- Joins an axle's boss to the flat face that supports it. The same piece serves a track's top roller, standing on a beam, and its idler, standing out from a nose plate.
- Datum: axle axis.
- Boss: steel tube 45 mm outside and 60 mm long, centred on the supporting face's middle plane.
- Supporting face: 25 mm from the axis.
- At the roller, the track's guide horns pass 49 mm beyond the axis, on the side away from the support.
- The idler presses toward its support with up to 22 kN. In a skid turn, 2.8 kN acts along the axle, up to 140 mm from the supporting face.
- Wet, muddy surroundings.
- 400 a year for both uses.

With the face only 25 mm from the axis, a closed hole for the boss would leave a 2.3 mm sliver of plate at the foot. I open it with a 24 mm mouth, which leaves two solid feet, each 21 × 20 mm.

S355 plate, laser cut, suits a flat shape that is welded to both boss and support. The side load sets the 20 mm thickness: 2,800 × 140 = 392 N·m over the two feet gives 140 MPa. The direct 22 kN adds only 26 MPa in its own case.

The far side is a 33 mm radius round the axis, so the horns pass 16 mm away. The hole is 0.3 mm larger than the boss, which slips in and is welded on both faces.

The model, in build123d:

```python
"""Axle eye. Carries the boss of a top roller or an idler; about the axle, with its foot toward -y."""

from build123d import *

END_Z = 285
WHEEL_D, IDLER_D = 150, 240
ROLLER_Z = END_Z + IDLER_D / 2 - WHEEL_D / 2
HEAVY = 20
BOSS_D = 45
EYE_R, EYE_MOUTH, WELD_GAP = 33, 24, 0.3  # the plate goes round each boss but for this mouth, and is welded to it on both faces
CROSS = 60
BEAM_H = CROSS
BEAM_Z = 275
BEAM_TOP = BEAM_Z + BEAM_H / 2
EYE_H = ROLLER_Z - BEAM_TOP  # from an axle to the foot of its eye

with BuildPart() as eye:
    with BuildSketch():
        Circle(EYE_R)
        Rectangle(2 * EYE_R, EYE_R, align=(Align.CENTER, Align.MIN), mode=Mode.INTERSECT)
        Rectangle(2 * EYE_R, EYE_H, align=(Align.CENTER, Align.MAX))
        Circle((BOSS_D + WELD_GAP) / 2, mode=Mode.SUBTRACT)
        Rectangle(EYE_MOUTH, EYE_R, align=(Align.CENTER, Align.MAX), mode=Mode.SUBTRACT)
    extrude(amount=HEAVY / 2, both=True)

result = eye.part
```
